In a humanoid robot's hip, one drive swings the leg forward and a second one, carried by the first, swings it sideways. This piece carries the second drive. Datum: the point where both axes cross; left hip, x outward, robot facing -y.

- Pitch drive's output at x = -69, facing outward: 16 mm pilot, six M5 on a 40 mm circle, 4 mm pin at y = 20.
- Roll drive, axis along y: 94 mm housing from y = -24 back to y = 31. In front of y = -24 it has a 72 mm nose, 7 mm long, with six M4 threads on an 83 mm circle and a 4 mm pin at x = 41.5.
- The thigh turns directly in front of y = -32.
- Away from the pitch drive, stay within 49 mm of the roll axis.
- A cable with its plug comes out of the pitch drive's centre and must pass.
- Peak torque: 121 N·m about each of the x, y and z axes.
- One design must serve both hips; 300 a year.

The roll drive has to sit centred on the pitch axis, so the bracket can only hold it by its nose. It becomes an L: a foot on the pitch output and a ring plate round the nose. I mill it from a 7075-T6 block in two set-ups.

The ring plate is 7 mm thick, as long as the nose, and has a 48 mm radius. Its M4 screws are countersunk, because the thigh turns 1 mm in front of the plate. The foot is 10 mm thick and 60 mm high. It ends 12 mm short of the housing, which leaves room for M5 heads and the cable.

Beside the nose the ring is only 12 mm wide on each side, but there the housing backs it. Between housing and foot the plate is narrowest where it meets the foot, 60 × 7 mm. Torque about z bends it there: 121,000 / (60 × 7² / 6) = 247 MPa, half of the alloy's yield. Pitch torque twists it, at 133 MPa in shear.

The inside corner between plate and foot has a 2 mm radius. A sharp corner would about triple the bending stress there, to some 740 MPa: that is past yield, and a crack would start. The radius keeps the stress to about 350 MPa and clears the M5 heads, 2.4 mm from the plate.

Both pins lie at z = 0, so the bracket is symmetric and fits the other hip when turned over.

The model, in CadQuery:

```python
"""Hip bracket."""

import math
import cadquery as cq

HIP_X = 137
LEAD_IN = 0.4
DOWEL_PLAY = 0.03  # ISO 2338
CLEARANCE = {2: 2.4, 2.5: 2.9, 3: 3.4, 4: 4.5, 5: 5.5}
SUNK_HEAD = 2.24  # ISO 10642: head over thread

# The large drive
D = 94  # housing
NOSE = 72  # pilot round the output bearing
PLATE = 7  # thickness of the frame plate that the nose sits in
MOUNT = (4, 83)  # thread, circle
OUTPUT = (5, 40, 4)  # thread, circle, dowel
PILOT = 16

HIP_FACE = 68
ROOT = 2  # radius between plate and foot; the screws' heads stand 2.4 from the plate
FOOT = 10
HALF = 30

face = HIP_FACE - HIP_X
front = 32 - 1
ring = D / 2 + 1
inner, back = face + FOOT, PLATE - front

# The plate's straight sides run from the foot's corners, tangent to the ring
way = math.atan2(HALF, inner) - math.acos(ring / math.hypot(inner, HALF))
tx, tz = ring * math.cos(way), ring * math.sin(way)

plate = (
    cq.Workplane("XZ", origin=(0, back, 0))
    .moveTo(inner, -HALF)
    .lineTo(tx, -tz)
    .threePointArc((ring, 0), (tx, tz))
    .lineTo(inner, HALF)
    .close()
    .extrude(PLATE)
)

# the foot, rounded into the plate
foot = (
    cq.Workplane("XY")
    .moveTo(face, -front)
    .lineTo(-ring, -front)
    .lineTo(-ring, back)
    .lineTo(inner + ROOT, back)
    .tangentArcPoint((inner, back + ROOT), relative=False)
    .lineTo(inner, HALF - 3)
    .lineTo(face, HALF - 3)
    .close()
    .extrude(HALF, both=True)
)

plate_front = cq.Workplane("XZ", origin=(0, -front, 0))
foot_inside = cq.Workplane("YZ", origin=(inner, 0, 0))

# Bore for a drive's nose, its six countersunk holes and the one for its dowel
part = (
    plate.union(foot)
    .copyWorkplane(plate_front)
    .hole(NOSE)
    .edges(cq.selectors.NearestToPointSelector((0, back, 0)))
    .chamfer(LEAD_IN)
    .copyWorkplane(plate_front)
    .polarArray(MOUNT[1] / 2, 30, 360, 6)
    .cskHole(CLEARANCE[MOUNT[0]], SUNK_HEAD * MOUNT[0], 90)
    .copyWorkplane(plate_front)
    .pushPoints([(MOUNT[1] / 2, 0)])
    .hole(OUTPUT[2] + DOWEL_PLAY)
)

# Pilot bore, which passes the cable and its plug too, six screw holes and the one for the dowel
part = (
    part.copyWorkplane(foot_inside)
    .hole(PILOT)
    .edges(cq.selectors.NearestToPointSelector((face, 0, 0)))
    .chamfer(LEAD_IN)
    .copyWorkplane(foot_inside)
    .polarArray(OUTPUT[1] / 2, 0, 360, 6)
    .hole(CLEARANCE[OUTPUT[0]])
    .copyWorkplane(foot_inside)
    .pushPoints([(OUTPUT[1] / 2, 0)])
    .hole(OUTPUT[2] + DOWEL_PLAY)
) if False else (
    part.copyWorkplane(foot_inside)
    .hole(PILOT)
    .edges(cq.selectors.NearestToPointSelector((face, 0, 0)))
    .chamfer(LEAD_IN)
    .copyWorkplane(foot_inside)
    .polarArray(OUTPUT[1] / 2, 30, 360, 6)
    .hole(CLEARANCE[OUTPUT[0]])
    .copyWorkplane(foot_inside)
    .pushPoints([(OUTPUT[1] / 2, 0)])
    .hole(OUTPUT[2] + DOWEL_PLAY)
)

result = part
```
